An optical tracking head guides a drilling robot from on top of its sheet-metal hood. The hood alone is too soft under it, so we need a seat between the two, 60 a year.

Take the head's turning axis as datum. The hood's top is 1.9 mm aluminium, flat for 92 mm to each side. Walls under the hood stand 117 mm ahead of the axis and 85 mm behind it. They end 5.5 mm below its flat sheet and carry the hood by flanges under its slopes, which begin 96 mm to each side of the axis. The tower's back begins 125 mm ahead; the hood ends 130 mm behind.

The head weighs 3.8 kg and turns with up to 4 N·m. It has a flange 156 mm across, a spigot 59.95 mm in diameter and 12 mm long, and four M5 threads on an 88 mm circle at 45 degrees. Screws come from below, through the hood. Its cables rise through the middle. The robot shakes while it drills, outdoors or in.

Sight lines suffer when the seat bends, so stiffness decides the thickness. A 19.05 mm plate is (19.05 / 1.9)³, about 1,000 times, as stiff as the hood's sheet. It weighs about 1.7 kg, which I accept.

The shelf is 6061, laser-cut, drilled and anodised.

- It is 172 mm wide, inside the hood's flat top, and wider than the head's flange.
- It runs from 120 mm ahead of the axis to 85 mm behind. Both ends reach over the walls below, but these don't touch the flat top: the shelf's load passes through the hood's folds to the walls' flanges, 10 mm outside the shelf's sides. 5 mm stays free to the tower.
- A 60.3 mm hole goes right through. It centres the spigot within 0.2 mm a side and leaves 7 mm of depth below it for the cables to turn.
- Four 5.5 mm holes let M5 x 30 screws clamp hood, shelf and head in one stack, with 9 mm in the head's threads.
- Corners are rounded to 12 mm.

CAD program (FreeCAD, mm):

```python
"""Head shelf, drawn in the robot's coordinates: the head's turning axis stands at x = 0, y = 460, the hood's top is z = 815, and ahead is -y."""

import math

import FreeCAD as App
import Part
from FreeCAD import Vector

T19 = 19.05
CLEAR = {3: 3.4, 4: 4.5, 5: 5.5, 6: 6.6, 8: 9, 10: 11}
DECK_L = 545
HOOD_X = 92
HOOD_Z = 815
BULGE_Y = 335
HEAD_Y = 460


def ring(radius, count, start=0):
    angles = [math.radians(start + 360 * k / count) for k in range(count)]
    return [Vector(radius * math.cos(a), radius * math.sin(a), 0) for a in angles]


HEAD_HOLES = ring(44, 4, 45)
HEAD_SCREWS = [Vector(0, HEAD_Y, HOOD_Z) + p for p in HEAD_HOLES]

shelf = Part.makeBox(
    2 * (HOOD_X - 6),
    DECK_L - (BULGE_Y + 5),
    T19,
    Vector(-HOOD_X + 6, BULGE_Y + 5, HOOD_Z),
)
corners = [e for e in shelf.Edges if e.BoundBox.ZLength > T19 / 2]
shelf = shelf.makeFillet(12, corners)

holes = [Part.makeCylinder(CLEAR[5] / 2, T19, p) for p in HEAD_SCREWS]
holes.append(Part.makeCylinder(60.3 / 2, T19, Vector(0, HEAD_Y, HOOD_Z)))  # takes the head's spigot
shelf = shelf.cut(holes)

result = shelf
Part.show(result)
```
